The measuring converter on our tester's main board sits near a switching power bridge and needs an electrical screen over it. We build 2,000 testers a year, one screen in each.

Take the board's surface as z = 0 and the middle of the converter as the origin. Ground pads for soldering lie at (17, −4), (−17, −4), (0, 13) and (−8, −13) mm, each with room for a 2 mm contact. Signal tracks cross the outline everywhere else and must not be touched. Allow for components 5 mm high.

A metal battery retainer lies 11 mm above the board and can spring 2.5 mm closer in a fall. The screen carries no load but its own weight. There is no budget for a press tool.

Nickel silver solders without plating, so a plain cut and bent blank can go straight onto the board. Laser cutting and a press brake need no dedicated tool.

The screen is a lid with four skirts, 34 × 26 mm outside, which puts the skirts on the pads. It is 6 mm high in 0.3 mm sheet. That leaves 5.7 mm inside for 5 mm components, and 2.5 mm below the retainer at its lowest.

Only four feet, each 2 mm wide, reach the board. The rest of the rim stops 0.6 mm above it, clear of the tracks. The skirts stop short of each other at the corners, so each bend runs out freely. The inside bend radius is 0.4 mm.

The part in OpenSCAD (millimetres):

```openscad
// Shield. A lid with four skirts over the converter; four feet on z = 0 keep its rim off the tracks.

$fn = 96;

SHIELD_L = 34;
SHIELD_W = 26;
SHIELD_H = 6;
SHIELD_T = 0.3;
SHIELD_R = 0.4;
SHIELD_FEET = [[SHIELD_L / 2, -4], [-SHIELD_L / 2, -4], [0, SHIELD_W / 2], [-8, -SHIELD_W / 2]];
SHIELD_FOOT = 2;
SHIELD_LIFT = 0.6;

out = SHIELD_R + SHIELD_T;
eps = 0.01;

module rounded_rectangle(l, w, r) {
    offset(r = r) square([l - 2 * r, w - 2 * r], center = true);
}

// The top and two opposite skirts, bent from one strip
module strip(span, width) {
    linear_extrude(width - 2 * (out + SHIELD_T), center = true)
        intersection() {
            difference() {
                rounded_rectangle(span, 2 * SHIELD_H, out);
                rounded_rectangle(span - 2 * SHIELD_T, 2 * (SHIELD_H - SHIELD_T), SHIELD_R);
            }
            translate([-span / 2 - 1, 0]) square([span + 2, SHIELD_H + 1]);
        }
}

difference() {
    union() {
        rotate([90, 0, 0]) strip(SHIELD_L, SHIELD_W);
        rotate([90, 0, 90]) strip(SHIELD_W, SHIELD_L);
    }
    translate([0, 0, -eps])
        linear_extrude(SHIELD_LIFT + eps)
            difference() {
                square([SHIELD_L + 2, SHIELD_W + 2], center = true);
                for (foot = SHIELD_FEET)
                    translate(foot) square(SHIELD_FOOT, center = true);
            }
}
```
